When a die bonder's tool touches the work, its arm lifts a pin off a live metal strip, and this part carries that strip and insulates it from the metal tool support below. From the point where the pin lands (x right, y back), the strip is 4 mm wide and 0.5 mm thick and runs along x = 0 from y = -2 to 98.5; the support's flat top begins only at y = 14.5 and has M3 threads at (-7.3, 40.5) and (-7.3, 88.5), and the arm's rocker passes 5 mm above it from y = 33.5 to 78.5, sinking to 4 mm at its rear end. A knock of 20 N on the tool presses the pin down with 20 x 118.5 / 59.5 = 40 N; the signal is 12 V at 2 mA, the room is dry, and 100 a year are wanted.

The strip has to be insulated and also held firmly, because the pin that lands on it is the arm's down stop. Phenolic laminate does both, and a flat board can be milled from sheet with no tooling. It must not be laser-cut: that chars the edge, carbon conducts, and the live strip lies only 0.2 mm from the right edge, with the metal support below.

The board is 3 mm thick. With the strip it stays under the rocker, and an M3 countersink about 1.7 mm deep leaves 1.3 mm of laminate beneath the head. The front screw has 2 mm of room below the rocker, too little for a 3 mm cap head, so both screws lie flush.

In front the board reaches 17.5 mm past the support, to bring the strip under the pin. A 40 N knock bends it over 14.5 mm: 40 x 14.5 x 6 / (14.5 x 3²) = 27 MPa, well within what the laminate bears.

It is 14.5 mm wide, with the screws to the left of the strip. Nearly 2 mm of bare laminate separates their heads from the live metal.

CAD program (FreeCAD, mm):

```python
"""Contact board. Reaches forward under the arm. The pin lands at x = 6.3, y = 13.5; z = 0 is the support's top."""

import FreeCAD as App
import Part
from FreeCAD import Vector

DOWN = Vector(0, 0, -1)
CLEAR = {2: 2.4, 3: 3.4, 4: 4.5, 5: 5.5}  # clearance holes
SUNK_HEAD = 6.72  # ISO 10642 M3
CONTACT_BOARD_X = (-6, 8.5)
CONTACT_BOARD_Y = (10.5, 113)
CONTACT_BOARD_T = 3
CONTACT_BOARD_SCREWS = [(-1, 54), (-1, 102)]


def countersink(at, way, depth):
    """The hole of an M3 countersunk screw."""
    radius, head = CLEAR[3] / 2, SUNK_HEAD / 2
    hole = Part.makeCylinder(radius, depth, at, way)
    sink = Part.makeCone(head, radius, head - radius, at, way)  # 90 degrees
    return hole.fuse(sink)


board = Part.makeBox(
    CONTACT_BOARD_X[1] - CONTACT_BOARD_X[0],
    CONTACT_BOARD_Y[1] - CONTACT_BOARD_Y[0],
    CONTACT_BOARD_T,
    Vector(CONTACT_BOARD_X[0], CONTACT_BOARD_Y[0], 0),
)
corners = [e for e in board.Edges if e.BoundBox.ZLength > CONTACT_BOARD_T / 2]
board = board.makeFillet(1.5, corners)
for x, y in CONTACT_BOARD_SCREWS:
    board = board.cut(countersink(Vector(x, y, CONTACT_BOARD_T), DOWN, CONTACT_BOARD_T))

result = board
Part.show(result)
```
